The middle and ring fingers of our prosthetic hand need an end segment, 40 a year in all. It should reach about 55 mm from its joint, with a pad that turns toward the thumb.

Datum is the joint's pin. The finger's tongue, 8.4 mm wide, turns 90 degrees in your part. When straight, it and the post on it offer a stop face 10 mm ahead of the pin, from 3.4 to 10.4 mm up. A rubber band comes from that post, 5.6 to 8.2 mm up, and pulls the joint straight. The finger's full width ends 10.9 mm behind the pin; from 2.4 mm up, that end leans 25 degrees forward.

The pin is 7.6 mm across and 18 mm long. Its last 4.7 mm, away from the head, are only 6.4 mm across, but for the barb. Its head is 10.8 x 7.4 x 2 mm and must not turn. A sprung barb catches 16.1 mm from the head's outer face. Both ends must lie below the surface.

A 0.8 mm line comes along the underside, pulls with up to 36 N, and ends here in a knot that we must be able to retie. The tip takes 22 N backwards. Neighbouring fingers are 22.4 mm away.

An 18 mm pin with both ends sunk sets the width: 18.6 mm, which also clears the next finger. A 9.2 mm slot leaves two cheeks of 4.7 mm. One has a keyed recess for the head, the other a round one for the barb.

The segment runs straight for 20.5 mm, bends 41° at an 18 mm radius and ends in a domed pad, so the pad faces the thumb when the knuckle is bent.

A push of 22 N some 50 mm out makes 1.1 N m. A 3.2 mm deck and the band post on it take this at the stop face, about 6 mm above the pin: roughly 180 N over 37 mm², or 5 MPa.

The line is tied round a bar across the slot, 3.6 mm thick. At 36 N it sees 36 × 9.2 / 4 / 13 = 6 MPa. A slot ahead of it and a pocket above leave room to pass the line round and retie it.

It's printed in PLA on its flat back. Deck and bar bridge between the cheeks.

The part in FreeCAD (millimetres):

```python
"""Long fingertip."""

import math
import FreeCAD as App
import Part
from FreeCAD import Vector

PIVOT_PLAY, SEAT_PLAY = 0.4, 0.2  # on the diameter: where a link turns on a pin, and where the pin is keyed
SIDE_PLAY = 0.3
EDGE_R = 0.8
THROUGH = 150
DIGIT_BORE, WRIST_BORE = 8, 10
PIN_FLAT = 0.3  # the side that lies on the printer's bed; the link bears on the other
PIN_HEAD_T, PIN_HEAD_LIP = 2, 1.6
BARB_ROOM = 0.3
PIN_NOSE = 2.2
PRONGS = {DIGIT_BORE: (1.2, 9.8, 0.5), WRIST_BORE: (1.8, 12.4, 0.6)}  # thickness, length and barb, for 1.2% of strain as they snap
CATCH_L = 2.2
SLOT_W = 9.2
DIGIT_FULLNESS, TIP_END_FULLNESS = 3.6, 2.9
TIP_W, TIP_H, TIP_END_W, TIP_END_H = 18.6, 22.4, 16, 15
TIP_R = 10.4
TIP_SHOULDER = 25  # lean of the seam between tip and proximal segment
TIP_BEND, TIP_BEND_R, TIP_DOME = 41, 18, 7
LONG_TIP = (20.5, 17)
TIE_BAR_X, TIE_BAR_L, TIE_SLOT_L, TIE_SLOT_W = 19, 3.6, 3, 8.6
TIE_BAR_T = 6
TIP_DECK_UNDER = 2.4
POST_W = 5.6
POST_R = 2
POST_CORNER = 0.5
POST_HOOK = 1.2
POST_EDGE = 0.6
HOOK_GAP = 1.8
TIP_BUTT, TIP_DECK = 10, 5.6
TIP_POST_L = 13
STRONG_ELASTIC_H = 2.4
TIP_NECK = STRONG_ELASTIC_H + 0.2

X, Y, Z = Vector(1, 0, 0), Vector(0, 1, 0), Vector(0, 0, 1)


def polar(radius, angle):
    return radius * math.cos(math.radians(angle)), radius * math.sin(math.radians(angle))


def side_polygon(*points):
    """An open or closed line of the side view, through points given as x and z."""
    return Part.makePolygon([Vector(x, 0, z) for x, z in points])


def side_prism(wire, width):
    """A profile of the side view, extruded evenly to both sides."""
    return Part.Face(wire).extrude(Y * width).translated(Y * (-width / 2))


def squircle(angle, fullness):
    c, s = math.cos(angle), math.sin(angle)
    r = (abs(c) ** fullness + abs(s) ** fullness) ** (-1 / fullness)
    return r * c, r * s


def oval(place, width, height, fullness, count=24):
    """A digit's section, between an ellipse and a rectangle."""
    spots = [squircle(2 * math.pi * k / count + math.pi / 2, fullness) for k in range(count)]
    curve = Part.BSplineCurve()
    curve.interpolate(
        Points=[place.multVec(Vector(0, u * width / 2, v * height / 2)) for u, v in spots],
        PeriodicFlag=True,
        Parameters=[float(k) for k in range(count + 1)],
    )
    return Part.Wire([curve.toShape()])


def pin_seat(bore, grip, catch, way_in, barb_room):
    """What a snap pin needs cut: the head's key recess, its push fit in the cheeks, and the recess for the barbs."""
    r, barb = (bore - PIVOT_PLAY) / 2, PRONGS[bore][2]
    head = Part.makeBox(
        bore + 2 * PIN_HEAD_LIP, PIN_HEAD_T + way_in, bore - PIN_FLAT,
        Vector(-bore / 2 - PIN_HEAD_LIP, -way_in, PIN_FLAT - r - SEAT_PLAY / 2),
    )
    push_fit = Part.makeCylinder(r + SEAT_PLAY / 2, grip - catch - PIN_HEAD_T, Y * PIN_HEAD_T, Y)
    bore_through = Part.makeCylinder(r - barb, grip, Vector(0, 0, 0), Y)
    barbs = Part.makeCylinder(r + BARB_ROOM, barb_room, Y * grip, Y)
    return head.multiFuse([push_fit, bore_through, barbs]).removeSplitter()


def tip_grip(wider):
    return TIP_W + wider - PIN_NOSE - 2 * SIDE_PLAY, CATCH_L


def tip_pin_at(wider):
    return App.Placement(Vector(0, (TIP_W + wider) / 2 - SIDE_PLAY, 0), App.Rotation(X, 180) * App.Rotation(Y, -90))


def post_plan(z, butt, reach, grow=0):
    """A post from above, or grown to its moat: flat where it butts, round at the end that the band pulls on."""
    end, half, r = butt + reach, POST_W / 2 + grow, POST_R + grow
    if grow:
        flat = [(butt, half), (butt, -half)]
    else:
        flat = [(butt + POST_CORNER, half), (butt, half - POST_CORNER), (butt, POST_CORNER - half), (butt + POST_CORNER, -half)]
    flat = [Vector(x, y, z) for x, y in flat]
    return Part.Wire([
        Part.makeLine(flat[-1], Vector(end - r, -half, z)),
        Part.makeCircle(r, Vector(end - r, r - half, z), Z, 270, 360),
        Part.makeLine(Vector(end, r - half, z), Vector(end, half - r, z)),
        Part.makeCircle(r, Vector(end - r, half - r, z), Z, 0, 90),
        Part.makeLine(Vector(end - r, half, z), flat[0]),
    ] + Part.makePolygon(flat).Edges)


def band_post(butt, reach, deck, neck_h, top):
    """A post that reaches from butt along x, undercut at its far end so that the band stays on."""
    neck = reach - POST_HOOK
    levels = ((deck - 0.5, neck), (deck + neck_h, neck), (deck + neck_h + POST_HOOK, reach), (top, reach))
    post = Part.makeLoft([post_plan(z, butt, length) for z, length in levels], True, True).removeSplitter()
    return post.makeChamfer(POST_EDGE, [e for e in post.Edges if e.BoundBox.ZMin > top - 0.01])


def shoulder_line(radius, top):
    """The leaning seam at a middle joint, about its pin: where it leaves the circle, and where it reaches the height top."""
    x, z = polar(radius, 180 - TIP_SHOULDER)
    return (x, z), (x + (top - z) * math.tan(math.radians(TIP_SHOULDER)), top)


def tip_plane(run, straight):
    """The place of a tip's section at that distance along its bent middle line."""
    bend = min(max(math.degrees((run - straight) / TIP_BEND_R), 0), TIP_BEND)
    beyond = run - straight - TIP_BEND_R * math.radians(bend)
    turn = App.Placement(Vector(straight, 0, -TIP_BEND_R), App.Rotation(Y, bend))
    return turn * App.Placement(Vector(beyond, 0, TIP_BEND_R), App.Rotation())


def fingertip(straight, pad, wider=0, count=16):
    first, last = -TIP_R - 1, straight + TIP_BEND_R * math.radians(TIP_BEND) + pad
    seam_foot, seam_top = shoulder_line(TIP_R, TIP_R)
    sections = []
    for k in range(count + 1):
        run = first + (last - first) * k / count
        slim = max(run - straight, 0) / (last - straight)
        slim = slim * slim * (2.4 - 1.4 * slim)
        width, height, fullness = (a + (b - a) * slim for a, b in ((TIP_W, TIP_END_W), (TIP_H, TIP_END_H), (DIGIT_FULLNESS, TIP_END_FULLNESS)))
        sections.append(oval(tip_plane(run, straight), width + wider, height, fullness))
    for angle in (22, 42, 60, 74, 84):  # the domed end
        shrink, rise = polar(1, angle)
        sections.append(oval(tip_plane(last + TIP_DOME * rise, straight), (TIP_END_W + wider) * shrink ** 0.8 * (1 - rise / 20), TIP_END_H * shrink * (1 - rise / 12), TIP_END_FULLNESS - rise / 2))
    tip = Part.makeLoft(sections, True, False, False, 8)

    # flat back, round fork ends and the leaning shoulder
    round_end = Part.Arc(Vector(seam_foot[0], 0, seam_foot[1]), Vector(-TIP_R, 0, 0), Vector(0, 0, -TIP_R)).toShape()
    rest = side_polygon((0, -TIP_R), (TIE_BAR_X + TIE_BAR_L, -TIP_R), (TIE_BAR_X + TIE_BAR_L + TIP_H, -TIP_R - 1.5 * TIP_H),
                        (THROUGH, -THROUGH), (THROUGH, TIP_R), seam_top, seam_foot)
    tip = tip.common(side_prism(Part.Wire([round_end] + rest.Edges), 2 * TIP_W))

    # fork, the knot's pocket over the tie bar, and the slot ahead of it
    pocket_end, pocket_floor = TIE_BAR_X + TIE_BAR_L + TIE_SLOT_L, TIE_BAR_T - TIP_R - 1
    fork = side_prism(side_polygon(
        (-TIP_H, TIP_H), (-TIP_H, -TIP_H), (TIE_BAR_X + 1, -TIP_H), (TIE_BAR_X + 1, pocket_floor), (pocket_end, pocket_floor), (pocket_end, -4),
        (TIE_BAR_X, TIP_DECK_UNDER), (TIP_BUTT, TIP_DECK_UNDER), (TIP_BUTT, TIP_H), (-TIP_H, TIP_H)), SLOT_W)
    tie_bar = Part.makeBox(TIE_BAR_L, TIP_W, TIE_BAR_T, Vector(TIE_BAR_X, -TIP_W / 2, -TIP_R))
    tie_bar = tie_bar.makeFillet(EDGE_R, [e for e in tie_bar.Edges if e.BoundBox.YLength > 1])
    tip = tip.cut(fork.cut(tie_bar))

    slot_x, slot_r, slot_y = pocket_end - TIE_SLOT_L / 2, TIE_SLOT_L / 2, (TIE_SLOT_W - TIE_SLOT_L) / 2
    slot = Part.Wire([
        Part.makeCircle(slot_r, Vector(slot_x, slot_y, pocket_floor), Z, 0, 180),
        Part.makeLine(Vector(slot_x - slot_r, slot_y, pocket_floor), Vector(slot_x - slot_r, -slot_y, pocket_floor)),
        Part.makeCircle(slot_r, Vector(slot_x, -slot_y, pocket_floor), Z, 180, 360),
        Part.makeLine(Vector(slot_x + slot_r, -slot_y, pocket_floor), Vector(slot_x + slot_r, slot_y, pocket_floor)),
    ])
    tip = tip.cut(Part.Face(slot).extrude(Z * -TIP_H))

    moat = post_plan(TIP_DECK, TIP_BUTT, TIP_POST_L + HOOK_GAP, (SLOT_W - POST_W) / 2)
    tip = tip.cut(Part.Face(moat).extrude(Z * TIP_R))
    tip = tip.fuse(band_post(TIP_BUTT, TIP_POST_L, TIP_DECK, TIP_NECK, TIP_R))
    seat = pin_seat(DIGIT_BORE, *tip_grip(wider), 2, 4)
    return tip.cut(seat.transformed(tip_pin_at(wider).toMatrix())).removeSplitter()


result = fingertip(*LONG_TIP)
Part.show(result)
```
